This gear takes the drive from a small servo motor to the shaft that turns a robot's tool. It also carries the rear end of that shaft. Levels run forward along the wheel's axis.

- Motor pinion: module 1, 14 teeth, profile shift +0.3, teeth from level −1 to 13. The motor can be placed to suit the wheel. Reduce by at least 9.
- Bearing: double-row ball bearing, bore 15 mm, from −18 to −2.1.
- Shaft coupling: rear face at 13, with four 6 mm dowels on a 38 mm circle that reach back to level 5.
- Another motor's pinion, 15.6 mm across, must slide past, its axis parallel and 75 mm away.

Peak torque at the wheel is 50 Nm, speed up to 390 rpm, in oil. We make 1,500 a year.

The passing pinion leaves a radius of 75 − 7.8 = 67.2 mm. With 130 teeth and a shift of −0.3, which balances the pinion's, the tip radius is 65.7 mm. That clears by 1.5 mm and reduces by 130/14 = 9.3. The motor then sits 72 mm away.

The rim is 12 mm wide, inside the pinion's 14, so small axial errors do not shorten the contact. The teeth bear 50 / 0.065 = 770 N, or 64 N per millimetre.

The wheel is 16MnCr5: turned, hobbed, case-hardened, and ground on its bearing seat and in its pin holes. The flanks stay as hobbed, so 0.06 mm is taken off each tooth to allow for quench distortion.

A 15 mm stub carries the bearing, with a 20 mm collar against its inner ring. Four reamed blind holes take the dowels over 7 mm. At 50 / (4 × 0.019) = 660 N each, they press with 16 MPa.

The model, in CadQuery:

```python
"""Axis 6 wheel."""

import math
import cadquery as cq

DRILL_POINT = 0.3
LEAD_IN = 0.5
SNUG = 0.01

MODULE, COUNT, SHIFT = 1, 130, -0.3
TOOTH_PLAY = 0.06  # off each tooth; the shop has no gear grinder
WIDTH = 12
TIP = MODULE * (COUNT + 2 + 2 * SHIFT)

SPIGOT, SPIGOT_END = 15 + SNUG, -18
COLLAR, COLLAR_END = 20, -2.1

DRIVE_PIN, DRIVE_PIN_CIRCLE = 6, 38
REAMED, DRILLED = 7.5, 8.5  # depths


def polar(radius, angle):
    return radius * math.cos(math.radians(angle)), radius * math.sin(math.radians(angle))


def flank(radius):
    """Half the angle that an involute tooth of 20 degrees covers at a radius, in degrees."""
    pressure = math.radians(20)
    there = math.acos(min(MODULE * COUNT / 2 * math.cos(pressure) / radius, 1))
    return math.degrees((math.pi / 2 + 2 * SHIFT * math.tan(pressure) - TOOTH_PLAY / MODULE) / COUNT + math.tan(pressure) - pressure - math.tan(there) + there)


def hobbed():
    """The gaps of the spur gear; one tooth points along x."""
    top, root = TIP / 2 + 0.05 * MODULE, TIP / 2 - 2.25 * MODULE
    middle = root + 0.4 * (top - root)

    def point(k, side, radius):
        return polar(radius, 360 * k / COUNT + side * flank(radius))

    gaps = cq.Workplane("XY").circle(top + 1)
    for k in range(COUNT):
        start = point(k, -1, root)
        gaps = gaps.lineTo(*start) if k else gaps.moveTo(*start)
        gaps = (
            gaps.threePointArc(point(k, -1, middle), point(k, -1, top))
            .lineTo(*point(k, 1, top))
            .threePointArc(point(k, 1, middle), point(k, 1, root))
        )
    return gaps.close().extrude(WIDTH)


# turned blank, half section (r, z)
blank = (
    cq.Workplane("XZ")
    .polyline([
        (0, SPIGOT_END),
        (SPIGOT / 2 - LEAD_IN, SPIGOT_END),
        (SPIGOT / 2, SPIGOT_END + LEAD_IN),
        (SPIGOT / 2, COLLAR_END),
        (COLLAR / 2 - LEAD_IN, COLLAR_END),
        (COLLAR / 2, COLLAR_END + LEAD_IN),
        (COLLAR / 2, 0),
        (TIP / 2 - LEAD_IN, 0),
        (TIP / 2, LEAD_IN),
        (TIP / 2, WIDTH - LEAD_IN),
        (TIP / 2 - LEAD_IN, WIDTH),
        (0, WIDTH),
    ])
    .close()
    .revolve(360, (0, 0), (0, 1))
)

# holes for the driving pins
drill = DRIVE_PIN - 0.2
reamer = (
    cq.Workplane("XZ")
    .polyline([
        (0, 0),
        (DRIVE_PIN / 2, 0),
        (DRIVE_PIN / 2, -REAMED),
        (drill / 2, -REAMED),
        (drill / 2, -DRILLED),
        (0, -DRILLED - DRILL_POINT * drill),
    ])
    .close()
    .revolve(360, (0, 0), (0, 1))
    .translate((DRIVE_PIN_CIRCLE / 2, 0, WIDTH))
)
for k in range(4):
    blank = blank.cut(reamer.rotate((0, 0, 0), (0, 0, 1), 45 + 90 * k))

result = blank.cut(hobbed())
```
